To let a cam drive a gripper finger without scraping, a roller turns on a hardened pin of 3.01 mm diameter that hangs from the finger. Between the finger's underside and the pin's 4.4 mm head there are 7.1 mm; the cam, a hard steel plate, lies from 4.2 to 6.7 mm below the underside, and its track is 5.1 mm wide. The push reaches 84 N when a finger jams, the direction reverses up to 360 times a minute with only grease for lubrication, and 4,500 rollers are needed each year.

Both surfaces of this roller work, the outside against hard plate and the bore on a hard pin. It is therefore stainless 420, turned from bar, hardened to 54 HRC and ground inside and out.

The outside is 5 mm, which leaves 0.1 mm in the track, so the roller touches one flank at a time and can roll. The bore is 3.05 mm, for 0.04 mm of running play on the pin, and the wall is just under 1 mm.

The cam is only 2.5 mm thick, but the roller is 6.9 mm long. It fills the space between finger and head with 0.2 mm of end play, so it stays level with the cam without a spacer, and the load spreads along more of the pin. It reaches 0.2 mm or more past the cam's lower face.

Chamfers of 0.3 mm outside lead it into the track; those in the bore are 0.2 mm.

The part in FreeCAD (millimetres):

```python
"""Pin roller. It is captive between the finger and its pin's head.
Its origin lies in its lower end, about 7 mm below the finger's underside; +Z points up to the finger."""

import FreeCAD as App
import Part
from FreeCAD import Vector

LEAD_IN = 0.3
EDGE = 0.2
PIN_ROLLER_D = 5
PIN_ROLLER_BORE = 3.05
PIN_ROLLER_H = 6.9

bore_r = PIN_ROLLER_BORE / 2
outer_r = PIN_ROLLER_D / 2

# Half the section, with its chamfers
half_section = Part.makePolygon([Vector(r, 0, z) for r, z in [
    (bore_r + EDGE, 0),
    (outer_r - LEAD_IN, 0),
    (outer_r, LEAD_IN),
    (outer_r, PIN_ROLLER_H - LEAD_IN),
    (outer_r - LEAD_IN, PIN_ROLLER_H),
    (bore_r + EDGE, PIN_ROLLER_H),
    (bore_r, PIN_ROLLER_H - EDGE),
    (bore_r, EDGE),
    (bore_r + EDGE, 0),
]])

roller = Part.Face(half_section).revolve(Vector(0, 0, 0), Vector(0, 0, 1), 360)

result = roller
Part.show(result)
```
